A thermal camera on an outdoor robot looks through a brittle germanium pane behind a 50 mm opening, and the pane has to be shielded from blows without blinding the camera, which focuses far away. The pane's outer face lies 5 mm behind the flat front of its bezel, 94 mm across, which has four M3 threads on a 74 mm circle; a 25 mm test ball pressed against the shield must stay at least 3 mm off the pane. As little of the heat radiation as possible should be lost, and 120 shields are needed a year.

Two pairs of crossed bars over the opening stop the ball and leave most of the window free. They stand 20 mm apart and are 3 mm wide, so the middle opening is 17 mm square and the outer ones are narrower. The ball sinks 12.5 − √(12.5² − 8.5²) = 3.3 mm into it. With 4 mm of plate and 5 mm behind it, 5.7 mm remain to the pane.

The bars are deeper than they are wide, because depth adds stiffness against a blow and costs little view. They still cover about 26 % of the opening. That dims the picture but draws no lines in it, as they are far too near to be in focus. How much a hard blow bends them has to be tested.

Ring and bars are one flat piece, 82 mm across, laser-cut from stainless sheet that needs no paint. It is tumbled and polished, and lies flat on the bezel under four M3 screws.

The part in CadQuery (millimetres):

```python
"""Window guard. Its bars lie too near the lens to show in the image."""

import cadquery as cq

CLEAR = {3: 3.4, 4: 4.5, 5: 5.5, 6: 6.6, 8: 9, 10: 11, 12: 13.5, 16: 16.5}
APERTURE = 50
GRID_D, GRID_T, GRID_BAR, GRID_PITCH, GRID_PCD = 82, 4, 3, 20, 74  # guards the germanium: the 25 mm ball of IEC 60079-0 stops over 5 mm short of the pane


bars = cq.Workplane("XY").rarray(GRID_PITCH, 1, 2, 1).rect(GRID_BAR, APERTURE).extrude(GRID_T)
cross_bars = cq.Workplane("XY").rarray(1, GRID_PITCH, 1, 2).rect(APERTURE, GRID_BAR).extrude(GRID_T)

guard = (
    cq.Workplane("XY")
    .circle(GRID_D / 2)
    .circle(APERTURE / 2)
    .extrude(GRID_T)
    .union(bars)
    .union(cross_bars)
    .faces(">Z")
    .workplane(origin=(0, 0, GRID_T))
    .polarArray(GRID_PCD / 2, 45, 360, 4)
    .hole(CLEAR[3])
)

result = guard
```
